Each drive wheel of a robotic mower is closed on the outside by a cover that also holds the tyre's rim on the hub motor and shows the brand's badge; that makes 20,000 a year, exposed to sun, grass juice and a hose. Along the axle, outward from the rotor's inner face, the rim's web ends at z 43, the motor's five bosses at z 52 and the tyre's side at z 61. The bosses stand on a 105 mm circle, are 10.2 mm across at the top and 10.7 at the web, and take M5 x 12 screws with 8.5 mm heads; the tyre has a recess 151 mm across and 2.5 mm deep for the cover's edge, and the motor's middle rises to z 42.5.

Sun and a visible face point to ASA, injection moulded with a 2.5 mm skin. The edge is 150.6 mm across and fills the tyre's recess, so the outside is flush and the gate's mark is hidden by the rubber.

Five sleeves do the holding. Each slips over a motor boss with 0.6 mm of play at its top and presses on the rim's web at z 43, so that the screws that hold the cover hold the rim as well. The screw's head sits on a 3 mm floor between z 52.4 and 55.4, in a well 10 mm wide. It ends at z 60.4, below the tyre's side, and doesn't catch.

The sleeves are 9.4 mm deep, though the bosses stand only 9 mm out of the web. At 9 mm the floor would meet the boss just as the sleeve meets the web; with sleeve, web and boss each 0.1 mm off the wrong way, the rim would have 0.3 mm of play. The 0.4 mm between floor and boss covers that with 0.1 mm to spare, so the sleeve always meets the web first. 8.6 mm of the screw remain in the boss.

The middle is dished to z 49, which still leaves 4 mm over the motor. Round pads about the wells and a field of 56 x 20 mm for the badge stand 0.8 mm proud of the face.

CAD program (CadQuery, mm):

```python
"""Wheel cover."""

from math import cos, radians, tan
import cadquery as cq

WALL, SKIN = 3.0, 2.5  # load-bearing mouldings; covers
DRAFT, RIB_DRAFT = tan(radians(1.0)), tan(radians(0.6))
TYRE_Z = (-3, 61)
CAP_R, DISH_R, DISH_Z, STUD_R, STUD_D, STUDS = 75.3, (44, 56), 49, 52.5, 23, 5
BADGE_X, BADGE_W = (-65, -9), 20
RING_L = 36
FLANGE_T = 4
STUD_TOP_Z = 52
STUD_GAP = 0.4  # between boss and floor, so that the sleeve meets the rim's web first
STUD_SEAT_Z = 55.4


def pegs(z0, z1, d, draft):
    """Round posts or holes at the studs, d across at z0, that grow toward z1 by their draft."""
    length = abs(z1 - z0)
    direction = cq.Vector(0, 0, 1 if z1 > z0 else -1)
    post = cq.Solid.makeCone(d / 2, d / 2 + draft * length, length, cq.Vector(0, 0, z0), direction)
    return (
        cq.Workplane("XY")
        .polarArray(STUD_R, 0, 360, STUDS)
        .eachpoint(lambda loc: post.moved(loc), True)
    )


RIM_WEB_Z = RING_L + FLANGE_T
STUD_BOSS_D = 10.5


def badge_outline(inset, radius):
    return (
        cq.Sketch()
        .rect(BADGE_X[1] - BADGE_X[0] - 2 * inset, BADGE_W - 2 * inset)
        .vertices()
        .fillet(radius)
    )


def cap_body(inset=0.0):
    """The wheel cover's dish, its five round pads and the badge, all as one solid from behind."""
    face, low = TYRE_Z[1] - inset, RIM_WEB_Z - inset
    floor = DISH_Z - inset

    # The dish's side slopes at 45 degrees, with a 4 mm bend at either end
    bend, slope = tan(radians(22.5)), cos(radians(45))
    r_floor, r_face = [r + inset * bend for r in DISH_R]
    t_floor, t_face = (4 + inset) * bend, (4 - inset) * bend
    dish = (
        cq.Workplane("XZ")
        .moveTo(0, low)
        .lineTo(CAP_R + 5, low)
        .lineTo(CAP_R + 5, face)
        .lineTo(r_face + t_face, face)
        .tangentArcPoint((r_face - t_face * slope, face - t_face * slope), relative=False)
        .lineTo(r_floor + t_floor * slope, floor + t_floor * slope)
        .tangentArcPoint((r_floor - t_floor, floor), relative=False)
        .lineTo(0, floor)
        .close()
        .revolve(360, (0, 0, 0), (0, 1, 0))
    )

    x = sum(BADGE_X) / 2
    badge = (
        cq.Workplane("XY")
        .placeSketch(
            badge_outline(inset - 1, 4 - inset).moved(cq.Location(cq.Vector(x, 0, RIM_WEB_Z))),
            badge_outline(inset, 3 - inset).moved(cq.Location(cq.Vector(x, 0, face + 0.8))),
        )
        .loft(ruled=True)
    )
    pads = pegs(face + 0.8, RIM_WEB_Z, STUD_D - 2 * inset, 2 * DRAFT)
    return dish.union(pads).union(badge)


face, web_z = TYRE_Z[1], RIM_WEB_Z + WALL
cap = (
    cap_body()
    .cut(cap_body(SKIN))
    .intersect(cq.Workplane("XY").workplane(offset=30).circle(CAP_R).extrude(40))
)

# Each screw sits in a well; a sleeve goes on round the motor's boss and presses on the rim's web
screw_holes = (
    cq.Workplane("XY")
    .workplane(offset=STUD_TOP_Z)
    .polarArray(STUD_R, 0, 360, STUDS)
    .circle(5.5 / 2)
    .extrude(STUD_SEAT_Z - STUD_TOP_Z)
)
cap = (
    cap.union(pegs(web_z, face - 1, 14.4, RIB_DRAFT))
    .cut(pegs(STUD_TOP_Z + STUD_GAP, web_z, STUD_BOSS_D + 0.3, 2 * DRAFT))
    .cut(pegs(STUD_SEAT_Z, face + 1, 10, DRAFT))
    .cut(screw_holes)
)

result = cap
```
